All but two of the controller's lines to a robot end at one plate beside its base beam. Datum: x 0 at the beam's side, counted outwards; z 0 at the stand's top.

The beam's side has two slots along it, at z 13 and 33, with nuts for M5 screws. The plate faces along the beam, and cables leave its back for a chain that starts about 100 mm behind.

It carries five round fittings with M16 thread, whose plugs are 20 across. It also carries three D-sub connectors, with body 27.5 × 10.7, flange 39 × 12.6 and screws 33.3 apart, and one M5 earth screw. A moving arm passes above z 120. Stay within x 150.

People push plugs in and lean on it: allow 200 N at the outer edge. Dry, dusty hall; 300 a year.

A hand will lean on this, so I take 4 mm S235, laser-cut, bent once and powder-coated. A 12 mm circle round the earth hole is masked on both faces, because the coat would insulate the plate from the earth terminals. The D-sub threads are masked too.

The face is 122 mm wide and 90 mm high. A 32 mm flange lies against the beam, with one M5 hole at each slot's height. Two screws, one above the other, keep the plate from tipping.

The connectors stand in three columns. Two round fittings are outermost, the D-subs are in the middle, and three round fittings are next to the beam. Round fittings are 24 mm apart in height, which leaves 4 mm between plugs.

The column of three 16.3 mm holes is the weakest section, with 41 mm of metal left. 200 N on a 93 mm lever gives 200 × 93 / (41 × 4² / 6) = 170 MPa, under the steel's 235. The D-sub screw holes are tapped in the plate, so they need no nuts.

The model, in FreeCAD:

```python
"""Connector plate. x 0 is the beam's side, and outwards is -x; z 0 is the stand's top; y 0 is the face that takes the plugs."""

import math

import FreeCAD as App
import Part
from FreeCAD import Vector

LEFT = Vector(-1, 0, 0)
FRONT = Vector(0, -1, 0)
CLEAR = {2.5: 2.9, 3: 3.4, 4: 4.5, 5: 5.5, 6: 6.6, 8: 9}
THICK = 4
PANEL_HOLE = 16.3
DSUB_CUT = (28.2, 11.4)
DSUB_SCREWS = 33.3
T_SLOTS = (13, 33)
PLATE_W = 122
PLATE_LOW = 0
PLATE_TOP = 90
PLATE_FLANGE = 32
PLATE_SCREW = 20
PLATE_CORNER = 4
PLATE_POWER, PLATE_SIGNAL = [(-105, 76), (-105, 52), (-29, 66)], [(-63, 76), (-63, 53), (-63, 30)]  # in each list, the connectors of the robot's second, turning and lifting axes, in this order
PLATE_TOOL, PLATE_AIR = (-29, 42), (-29, 18)
PLATE_EARTH = (-78, 11)


def tapped(size, depth, way, at):
    return drilled(size, depth, way, at)


def clearance(size, depth, way, at):
    return drilled(CLEAR[size], depth, way, at)


def drilled(d, depth, way, at):  # way: the face's outward normal
    return [Part.makeCylinder(d / 2, depth, Vector(*p), way * -1) for p in at]


def oblong(x0, x1, z0, z1, radius):
    block = Part.makeBox(x1 - x0, THICK, z1 - z0, Vector(x0, 0, z0))
    corners = [e for e in block.Edges if abs(e.CenterOfMass.y - THICK / 2) < 1e-6]
    return block.makeFillet(radius, corners)


def upright(points, y):
    return [(x, y, z) for x, z in points]


PLATE_HOLES = {
    "slot": clearance(5, THICK, LEFT, [(-THICK, -PLATE_SCREW, z) for z in T_SLOTS]),
    "socket": drilled(PANEL_HOLE, THICK, FRONT, upright([*PLATE_POWER, PLATE_TOOL, PLATE_AIR], 0)),
    "earth": clearance(5, THICK, FRONT, upright([PLATE_EARTH], 0)),
    "D-sub": tapped(3, THICK, FRONT, [(x + s * DSUB_SCREWS / 2, 0, z) for x, z in PLATE_SIGNAL for s in (-1, 1)]),
}
PLATE_WINDOWS = [oblong(x - DSUB_CUT[0] / 2, x + DSUB_CUT[0] / 2, z - DSUB_CUT[1] / 2, z + DSUB_CUT[1] / 2, 2) for x, z in PLATE_SIGNAL]

# The bend's outer and inner arcs share one centre
bend = Vector(-2 * THICK, -THICK, PLATE_LOW)
diagonal = Vector(math.sqrt(0.5), math.sqrt(0.5), 0)
p1 = Vector(0, -PLATE_FLANGE, PLATE_LOW)
p2 = bend + Vector(2 * THICK, 0, 0)
p3 = bend + Vector(0, 2 * THICK, 0)
p4 = Vector(-PLATE_W, THICK, PLATE_LOW)
p5 = Vector(-PLATE_W, 0, PLATE_LOW)
p6 = bend + Vector(0, THICK, 0)
p7 = bend + Vector(THICK, 0, 0)
p8 = Vector(-THICK, -PLATE_FLANGE, PLATE_LOW)
profile = Part.Wire([
    Part.LineSegment(p1, p2).toShape(),
    Part.Arc(p2, bend + diagonal * (2 * THICK), p3).toShape(),
    Part.LineSegment(p3, p4).toShape(),
    Part.LineSegment(p4, p5).toShape(),
    Part.LineSegment(p5, p6).toShape(),
    Part.Arc(p6, bend + diagonal * THICK, p7).toShape(),
    Part.LineSegment(p7, p8).toShape(),
    Part.LineSegment(p8, p1).toShape(),
])
plate = Part.Face(profile).extrude(Vector(0, 0, PLATE_TOP - PLATE_LOW))

corners = [e for e in plate.Edges if abs(e.CenterOfMass.x + PLATE_W) < 1e-6 and abs(e.Length - THICK) < 1e-6]
plate = plate.makeFillet(PLATE_CORNER, corners)

for window in PLATE_WINDOWS:
    plate = plate.cut(window)
for holes in PLATE_HOLES.values():
    for hole in holes:
        plate = plate.cut(hole)

result = plate
Part.show(result)
```
